- Marks the zero position of a robot axis so that a sprung probe can feel it.
- It sits in a reducer case, in an 8 mm hole 13 mm deep, on a 222 mm circle round the axis. Datum: the case's face, z = 0.
- The probe's tip is 4 mm thick, tapered to a 2.2 mm flat, and points at the face. At rest it ends at z = 11.
- The mark passes the probe sideways as the axis turns. The zero must not drift over years of use.
- Outside the oil, painted with the robot.
- 3,000 a year, two in each wrist.

The mark has to stay put and give the probe one clear lowest point. A pin with a shank of 8.03 mm is pressed into the 8 mm hole. The shank is 12 mm long, so it doesn't reach the bottom and the head seats on the case.

The head is 10 mm high, which leaves the probe 1 mm. It is 13 mm across, wide enough for the 4 mm tip to rest on a flat land at either side of the notch.

The notch is a 90° V, 1.5 mm deep and 3 mm wide at the top. The probe's 2.2 mm flat drops into it and rises on both flanks, so the middle can be found from either direction. It runs right across the head. The pin is pressed in with the notch pointing at the axis, square to the motion.

C45 bar is turned and then notched.

Paint would spoil the notch: where a film of 0.1 mm wears off one flank only, the middle moves by 0.07 mm, or 0.04° of the axis. So the notch and the lands beside it stay bare: a rubber cap with a 1 mm wall, 3 mm deep inside, covers the top of the head while the robot is painted. It also closes the notch's two ends, which a disc of tape would leave open to the spray. The axis is turned off its zero for this, as the probe leaves only 1 mm there. The bare steel is then greased against rust, and again after each zeroing.

The part in FreeCAD (millimetres):

```python
"""Zero notch. The pin whose notch the sprung probe feels at the axis's zero."""

import FreeCAD as App
import Part
from FreeCAD import Vector

EDGE = 0.5
DOWEL_D = 8
MARK_D = 13
MARK_H = 10
MARK_SHANK = 12
MARK_NOTCH = 1.5  # capped with the lands beside it while the robot is painted, then greased

height = MARK_H

shank = Part.makeCylinder((DOWEL_D + 0.03) / 2, MARK_SHANK, Vector(0, 0, -MARK_SHANK))
head = Part.makeCylinder(MARK_D / 2, height)
pin = shank.fuse(head).removeSplitter()

# both rims of the head and the free end of the shank
rims = [
    e for e in pin.Edges
    if isinstance(e.Curve, Part.Circle)
    and (abs(e.Curve.Radius - MARK_D / 2) < 1e-4 or abs(e.Curve.Center.z + MARK_SHANK) < 1e-4)
]
pin = pin.makeChamfer(EDGE, rims)

notch = Part.Face(Part.makePolygon([
    Vector(-MARK_D, 0, height - MARK_NOTCH),
    Vector(-MARK_D, MARK_NOTCH + 1, height + 1),
    Vector(-MARK_D, -MARK_NOTCH - 1, height + 1),
    Vector(-MARK_D, 0, height - MARK_NOTCH),
])).extrude(Vector(2 * MARK_D, 0, 0))

result = pin.cut(notch)
Part.show(result)
```
